- One sheet of a three-pole motor core, 22 mm long in all.
- Centre: a shaft with a 3.3 mm knurl, on which the finished core is pressed.
- Outside: two magnets of 130° each, on a 23.8 mm bore. Keep at least 0.3 mm of running gap.
- Flux: about 0.18 mWb a magnet, reversing at over 300 Hz.
- Each pole takes 20 turns of 0.73 mm wire over 0.3 mm of insulation, wound in through the openings between poles by a machine.
- Torque at stall: 0.29 N·m for the whole core. Speed: about 20,000 rpm.
- Sheets must stay together, in line, between the press and the shaft.
- 8.6 million a year.

Flux that alternates at over 300 Hz heats solid iron, so the sheet is 0.5 mm electrical steel, M400-50A, with an oxide skin against its neighbours. Millions a year call for a progressive die.

The outline is 23 mm across and leaves a 0.4 mm gap. Each pole ends in a 96° shoe, so it gathers about 96/130 of a magnet's flux. Over a pole 4.4 mm wide and 22 mm long that is 1.4 T, below saturation. Between shoes the opening is 4.8 mm at the rim, wide enough for the winder to lay wire past the insulation. Fillets of 1.5 mm join pole and shoe.

On each pole, 8 mm from the centre, a half-sheared peg 1.5 mm across stands 0.25 mm proud, with a hollow behind it. The peg is 0.02 mm larger than the next sheet's hollow, so the die itself locks the stack. The 3.2 mm bore bites on the knurl.

The model, in CadQuery:

```python
"""Lamination."""

from math import cos, radians, sin
import cadquery as cq

SHAFT_BORE = 3.2
POLES = 3
CORE_D = 23
SHEET_T = 0.5
HUB_R, POLE_W, SHOE_R, SHOE_ARC, SHOE_FILLET = 3.3, 4.4, 10, 96, 1.5
LOCK_R, LOCK_D, LOCK_H, LOCK_TIGHT = 8, 1.5, 0.25, 0.02  # a half-sheared peg on each pole locks a sheet into the next


def polar(r, angle):
    return r * cos(radians(angle)), r * sin(radians(angle))


def core(d=CORE_D):
    """Hub, poles and shoes."""
    shoe = (
        cq.Workplane("XY")
        .moveTo(*polar(SHOE_R, -SHOE_ARC / 2))
        .threePointArc((SHOE_R, 0), polar(SHOE_R, SHOE_ARC / 2))
        .lineTo(*polar(d / 2, SHOE_ARC / 2))
        .threePointArc((d / 2, 0), polar(d / 2, -SHOE_ARC / 2))
        .close()
        .extrude(SHEET_T)
    )
    # the pole runs to the middle of the shoe's thickness
    pole = (
        cq.Workplane("XY")
        .box((SHOE_R + d / 2) / 2, POLE_W, SHEET_T, centered=(False, True, False))
        .union(shoe)
        .edges("|Z")
        .edges(">X")
        .fillet(SHOE_FILLET)
    )
    body = cq.Workplane("XY").circle(HUB_R).extrude(SHEET_T)
    for k in range(POLES):
        body = body.union(pole.rotate((0, 0, 0), (0, 0, 1), 360 / POLES * k))
    return body


pegs = True

lamination = core().cut(cq.Workplane("XY").circle(SHAFT_BORE / 2).extrude(SHEET_T))
lamination = lamination.cut(
    cq.Workplane("XY")
    .polarArray(LOCK_R, 0, 360, POLES)
    .circle(LOCK_D / 2)
    .extrude(LOCK_H if pegs else SHEET_T)
)
if pegs:
    lamination = lamination.union(
        cq.Workplane("XY", origin=(0, 0, SHEET_T))
        .polarArray(LOCK_R, 0, 360, POLES)
        .circle((LOCK_D + LOCK_TIGHT) / 2)
        .extrude(LOCK_H)
    )

result = lamination
```
